- Draws a cable's plug into its mating shroud by hand, holds it there, and pulls it out again when undone.
- Datum: the plug's front face, which lands on the shroud's floor. Positions run back from it.
- Plug: a journal 15.2 mm across from 14.8 to 17.2 mm, where the ring turns. Ahead of it is a bead of 16.6 mm, ramped at the front; behind is a shoulder of 17.4 mm. The ring goes on from the front.
- Shroud: rim at 12.1 mm; flange at 1.1 mm. Thread 17.4 mm over its crests and 15.6 mm at the root, right-hand, two-start, 6.35 mm lead; grooves 1.1 mm wide at the root, 25° flanks. Detents in the grooves, 0.4 mm high, at 5.8 mm.
- Load: 150 N trying to part the joint.
- Must pass a 30 mm hole.
- −20 to 75 °C, V-0; 20,000 a year.

The ring has to flex twice, over the bead and over the detents, so it is moulded in unfilled V-0 nylon 6.

A full lip of 15.6 mm bore would have to stretch 6.4% to pass the bead. Two gaps of 110° leave two 70° arcs, which spread as the ring goes oval. The gaps also let the mould reach the lugs in a straight pull. The lip is 2.1 mm thick, with 0.3 mm of end play on the journal. At 150 N it bears on the bead over at most 9.8 mm², so at 15 MPa or more.

Two lugs run in the thread with 0.2 mm of play. Their crests, at 16.0 mm diameter, overlap the detents by 0.2 mm, and a ramp at each end lets them ride over both ways.

Ten ribs, 0.8 mm high, give the fingers a hold and bring the ring to 24 mm.

CAD program (CadQuery, mm):

```python
"""Coupling ring: z = 0 on its rear face, and z runs forward, towards the shroud's flange.

Coupled, the rear face lies 16.9 mm behind the plug's front face. JOURNAL_Z is measured from the plug's front face,
FLOOR_Z and DETENT_Z from the front of the shroud's flange.
"""

from math import radians, tan
import cadquery as cq

NOSE_D, NOSE_L = 12.6, 12.3
ROOT_D = 15.6
LEAD = 6.35
STARTS = 2
GROOVE_W, FLANK = 1.1, 25  # width at the root, and slope of the flanks
DETENT_Z = 4.7
PLAY = 0.2
FIT = 0.1
DRAFT = 0.6
EDGE = 0.4
ROUND = 0.2
SHROUD_L = 11
FLOOR_Z = SHROUD_L - NOSE_L + PLAY
BEAD_L = 2.5
JOURNAL_D = 15.2
JOURNAL_Z = -NOSE_L - BEAD_L
RING_D, RING_BORE, RING_L = 22.4, 18.6, 12.5
RIBS, RIB_W, RIB_H, RIB_L = 10, 1.8, 0.8, 11.7
LIP_T, LIP_GAP = 2.1, 110  # two gaps let the lip spring and the mould reach the lugs
LUG_ARC, LUG_CREST, SEAT_ANGLE = 70, 30, 28  # a ramp at each end of the crest; coupled, the rear ramp rests against the detent
LUG_Z = LIP_T - JOURNAL_Z + FLOOR_Z - DETENT_Z + LEAD * SEAT_ANGLE / 360 - PLAY


def slope(angle):
    return tan(radians(angle))


def turn(body, angle):
    return body.rotate((0, 0, 0), (0, 0, 1), angle)


def thread(z, arc, play=0):
    """The groove of one start, less the play, rising from height z on the x axis."""
    inner, outer = ROOT_D / 2 + play, RING_BORE / 2 + FIT
    low, high = (GROOVE_W / 2 - play + (r - ROOT_D / 2) * slope(FLANK) for r in (inner, outer))
    path = cq.Wire.makeHelix(LEAD, LEAD * arc / 360, inner, cq.Vector(0, 0, z))
    return (
        cq.Workplane("XZ")
        .polyline([(inner, z - low), (outer, z - high), (outer, z + high), (inner, z + low)])
        .close()
        .sweep(path, isFrenet=True)
    )


def lip_gap():
    """A gap in the ring's lip, carried on to the middle of its lug."""
    gap = (
        cq.Workplane("XZ")
        .polyline([(NOSE_D / 2, 0), (RING_BORE / 2 + LUG_Z * slope(DRAFT), 0), (RING_BORE / 2, LUG_Z), (NOSE_D / 2, LUG_Z)])
        .close()
        .revolve(LIP_GAP, (0, 0, 0), (0, 1, 0))
    )
    return turn(gap, -LIP_GAP / 2)


lean, lip = RING_L * slope(DRAFT), JOURNAL_D / 2 + PLAY

sections = [
    cq.Sketch().rect(2 * (RIB_H - inset), RIB_W - 2 * inset).vertices().fillet(EDGE).moved(cq.Location((0, 0, z)))
    for z, inset in ((0, 0), (RIB_L - ROUND, lean), (RIB_L, lean + ROUND))
]
rib = cq.Workplane("XY").placeSketch(*sections).loft(ruled=True)
ribs = (
    cq.Workplane("XY")
    .polarArray(RING_D / 2, 0, 360, RIBS)
    .eachpoint(lambda loc: rib.val().moved(loc))
)

lug = turn(thread(LUG_Z - LEAD * LUG_ARC / 720, LUG_ARC, PLAY), -LUG_ARC / 2)
for angle, side in ((-LUG_CREST / 2, -RING_D), (LUG_CREST / 2, 0)):
    ramp = (
        cq.Workplane("XY")
        .box(RING_D, RING_D, 2 * RING_L, centered=False)
        .translate((ROOT_D / 2 + PLAY - RING_D, side, 0))
    )
    lug = lug.cut(turn(ramp, angle))

ring = (
    cq.Workplane("XZ")
    .polyline([
        (lip + EDGE, 0), (RING_D / 2, 0), (RING_D / 2 - lean, RING_L - EDGE), (RING_D / 2 - lean - EDGE, RING_L), (RING_BORE / 2, RING_L),
        (RING_BORE / 2 - lean, LIP_T), (lip, LIP_T), (lip, LIP_T / 2),
    ])
    .close()
    .revolve(360, (0, 0, 0), (0, 1, 0))
    .edges(cq.selectors.RadiusNthSelector(2))  # foot of the bore, on the lip
    .fillet(EDGE)
    .union(ribs)
)
for start in range(STARTS):
    angle = 360 / STARTS * start
    ring = ring.cut(turn(lip_gap(), angle)).union(turn(lug, angle))

# trim the lugs flush with the end of the ring
ring = ring.cut(
    cq.Workplane("XY", origin=(0, 0, RING_L)).box(2 * RING_D, 2 * RING_D, RING_L, centered=(True, True, False))
)

result = ring
```
